Job: the floor of a battery box at the front of a field rover. The pack stands on it, and a hood comes down over both.

Datum: centre of the hood's outline, and the plane of the hood's lower edge, which rests on this floor.

- Hood: 130 x 81 mm outside, 3 mm walls. One horizontal M3 screw through the middle of each short side, 8 mm above the edge, holds it. Tyres beside the box bar any lower screw.
- Pack: 104 x 72 mm on the floor, 92 high, 1.2 kg. It must stand flat.
- Two legs below, each with an M4 button-head screw from above and a nut underneath, 36 mm to each side and 2.5 mm ahead of centre.
- The pack's lead leaves downward near the left rear corner, with a plug 16 x 8 mm.
- Jolts of 3 g, mud, rain, sun.
- One a year. The pack is changed in the field.

At 3 g the pack presses with 35 N, which a thick printed plate takes easily. I print it flat in ASA, which stands sun and rain, in the hood's outline.

The plate is 8 mm thick so that the leg screws can sink. Their counterbores, 9 mm wide and 5 deep, hide the 2.2 mm heads below the pack and leave 3 mm under them to clamp.

The hood's screws need something to bite on inside its walls. Between the pack and the wall there are 10 mm on each side, so a block 9 mm thick and 18 wide rises there, with 0.2 mm of play to the hood. It stands 16 mm high, with an M3 insert halfway up. The two blocks also centre the hood sideways, and their top edges are chamfered to guide it on.

A 10 x 19 mm slot beside the pack lets the plug through, so a pack can be changed without cutting or unsoldering its lead.

The model, in OpenSCAD:

```openscad
// Battery base. z = 0 is its underside, 8 mm below the hood's lower edge; the front is -y and the left +x.

$fn = 96;
eps = 0.01;

M4_HOLE = 4.5;
BATTERY_BAR_Y = -203;
BOX = [130, 81];
BOX_X = 5;
BOX_Y = -200.5;
BOX_WALL = 3;
BOX_FLOOR = 8;
BOX_SEAT = 3;  // left under the heads of the legs' screws
// one screw in each side holds the hood, above the tyres
BOX_EAR = [9, 18, 24];
BOX_EAR_PLAY = 0.2;
BOX_SCREW_Z = 16;
// the pack's XT60 passes through
BOX_LEAD = [57, 20.5];
BOX_LEAD_HOLE = [10, 19];
LEG_XS = [-48, 58];
LEG_HOLE = 17;

LEG_SCREW_XS = [LEG_XS[0] + LEG_HOLE, LEG_XS[1] - LEG_HOLE];
BOX_EAR_X = BOX[0] / 2 - BOX_WALL - BOX_EAR_PLAY;
EAR_CHAMFER = 1;

legs = [for (x = LEG_SCREW_XS) [x - BOX_X, BATTERY_BAR_Y - BOX_Y]];

module rounded_rectangle(size, r) {
    offset(r = r)
        square([size[0] - 2 * r, size[1] - 2 * r], center = true);
}

// An ear centred on the z axis, sunk slightly into the floor, its top edges chamfered.
module ear() {
    c = EAR_CHAMFER;
    z = BOX_FLOOR - eps;
    translate([0, 0, z])
        hull() {
            linear_extrude(BOX_EAR[2] - c - z)
                square([BOX_EAR[0], BOX_EAR[1]], center = true);
            linear_extrude(BOX_EAR[2] - z)
                square([BOX_EAR[0] - 2 * c, BOX_EAR[1] - 2 * c], center = true);
        }
}

module leg_screw_hole() {
    translate([0, 0, -eps])
        cylinder(d = M4_HOLE, h = BOX_FLOOR + 2 * eps);
    translate([0, 0, BOX_SEAT])
        cylinder(r = 4.5, h = BOX_FLOOR - BOX_SEAT + eps);
}

difference() {
    union() {
        linear_extrude(BOX_FLOOR)
            rounded_rectangle(BOX, 2.5);
        for (side = [-1, 1])
            translate([side * (BOX_EAR_X - BOX_EAR[0] / 2), 0, 0])
                ear();
    }

    for (leg = legs)
        translate(leg)
            leg_screw_hole();

    // for M3 inserts
    translate([0, 0, BOX_SCREW_Z])
        rotate([0, 90, 0])
            cylinder(d = 4, h = BOX[0], center = true);

    translate([BOX_LEAD[0], BOX_LEAD[1], -eps])
        linear_extrude(BOX_FLOOR + 2 * eps)
            rounded_rectangle(BOX_LEAD_HOLE, 1.5);
}
```
